The front left post of a stackable battery module carries the tiers above past the cells, up to 1.5 kN in the lowest module, in a dry indoor room. It stands on a 40 mm square seat from which a cross 33 mm wide rises 24.2 mm inside it, and its top takes a fitting with a 3 mm cap and a plug 34 mm wide and 6 mm deep, so that tiers repeat every 250 mm; the case's sheet edges join its inner and rear faces, 20 mm from its axis. Heights count from its foot: on the front face's centreline an M5 screw passes into the cross at 9 mm and M5 studs for the front plate and cover sit at 28 and 200 mm, while M6 rack screws sit 7.5 mm outboard at 69 and 159 mm; yearly need, 32,000.

A stock square tube does this job, provided that it is ordered with its inner weld bead removed: its outside matches the 40 mm seat, and a 2.5 mm wall leaves a 35 mm bore, which gives the cross 1 mm of play a side and the top fitting's plug 0.5 mm. A bead left standing in the middle of a wall could jam either. It is sawn to 247 mm, which with the 3 mm cap makes the 250 mm tier.

Load hardly matters. The weakest section is at 9 mm, where three 7 mm holes leave about 310 mm²: 1,500 / 310 = 5 N/mm². S235 is enough, and it welds readily to the case and the top fitting.

The front hole there is 7 mm for an M5 screw, so the screw can follow the cross through the same 1 mm of play. Another 7 mm hole crosses both side walls at that height. The stud and rack threads are tapped straight into the wall. M5 gets three turns in 2.5 mm, which suits studs that hold only a front plate and a cover.

The part in FreeCAD (millimetres):

```python
"""Left post."""

import FreeCAD as App
import Part
from FreeCAD import Vector

TIER_PITCH = 250
FRAME_W = 520
SIDES = (-1, 1)
TUBE, TUBE_R = 40, 4
TUBE_WALL = 2.5
POST_X = (FRAME_W - TUBE) / 2
LUG_CAP = 3
POST_H = TIER_PITCH - LUG_CAP
STACK_SCREW_Z = 9
STACK_HOLE = 7
RACK_X = 247.5
RACK_PITCH = 90
PLATE_H = 228
MID_Z = PLATE_H / 2
STUD_Z = [MID_Z + s * 86 for s in SIDES]

X_AXIS = Vector(1, 0, 0)
Y_AXIS = Vector(0, 1, 0)


def rounded_bar(size, r, height):
    """A square bar on the z axis with rounded long edges."""
    bar = Part.makeBox(size, size, height, Vector(-size / 2, -size / 2, 0))
    uprights = [e for e in bar.Edges if e.BoundBox.ZLength > height / 2]
    return bar.makeFillet(r, uprights)


def pierce(shape, places, axis, d, depth):
    """Round holes that reach depth to both sides of each place."""
    for place in places:
        shape = shape.cut(Part.makeCylinder(d / 2, 2 * depth, place - axis * depth, axis))
    return shape


def rack_holes(side, z, m):
    return [(side * (RACK_X - POST_X), z + s * RACK_PITCH / 2, m) for s in SIDES]


HANDS = dict(zip(("left", "right"), SIDES))
POST_THREADS = {hand: rack_holes(s, MID_Z, 6) + [(0, z, 5) for z in STUD_Z] for hand, s in HANDS.items()}
height = POST_H
holes = POST_THREADS["left"]
screwed = -1

tube = rounded_bar(TUBE, TUBE_R, height)
tube = tube.cut(rounded_bar(TUBE - 2 * TUBE_WALL, TUBE_R - TUBE_WALL, height))
tube = pierce(tube, [Vector(0, 0, STACK_SCREW_Z)], X_AXIS, STACK_HOLE, TUBE)
if screwed:
    tube = pierce(tube, [Vector(0, screwed * TUBE / 2, STACK_SCREW_Z)], Y_AXIS, STACK_HOLE, 2 * TUBE_WALL)
for x, z, m in holes:
    tube = pierce(tube, [Vector(x, -TUBE / 2, z)], Y_AXIS, m, 2 * TUBE_WALL)

result = tube
Part.show(result)
```
